- Cross member at the front and rear of a packing machine's base. Datum: the machine's centre line and the floor.
- Two square tubes, 60 × 60 mm, run between the two members. They are centred 213 mm each side of the centre line and butt squarely against the inner faces.
- A flat bar 60 mm high and 6 mm thick closes each end. The outer faces of these bars are 950 mm apart.
- At the front, two I-beams 60 mm high and 60 mm wide run forward, also centred at 213 mm. At their rear ends the flanges are cut back 24 mm, which leaves a web 46 mm high. They must tie into the member.
- Tread sheets lie on top, 160 mm above the floor, from 245 mm outwards.
- A person of 100 kg may step on either end.
- The floor is wet.
- 60 a year.

The tubes, bars and beams around it are 60 mm high, so a standard 60 × 30 × 6 mm channel in S235 matches them with no machining. It is sawn to 938 mm, which is 950 less the two 6 mm end bars.

The flat web faces inwards and gives the square tubes a full face to butt on. The open side faces outwards, so the 46 mm high webs of the front beams can enter between the flanges, which stand 48 mm apart, and reach the web. The beams' own flanges meet the edges of the channel's. A closed tube would stay dry inside with the end bars welded on all round, but it would stop the beams at its skin. Against the wet, the channel is painted once the base is welded; the open side lets the paint reach its inside.

With 1,000 N at the very end, 226 mm outside the square tube, the bending moment is 226 Nm. The section modulus is 10,600 mm³, so the stress is 21 MPa.

CAD program (OpenSCAD, mm):

```openscad
// Cross channel, drawn along z from one end, which lies 469 from the machine's centre line.
//
// x runs over its height, and x = 0 lies 130 above the floor. The web's flat back is at y = 0, and the open side looks toward +y.

$fn = 96;

eps = 0.01;

base_y = 475;
// channel U 60 x 30 x 6
beam = 60;
beam_flange = 30;
beam_wall = 6;

module channel(length) {
    linear_extrude(height = length)
        difference() {
            translate([-beam / 2, 0])
                square([beam, beam_flange]);
            translate([beam_wall - beam / 2, beam_wall])
                square([beam - 2 * beam_wall, beam_flange - beam_wall + eps]);
        }
}

channel(2 * (base_y - beam_wall));
```
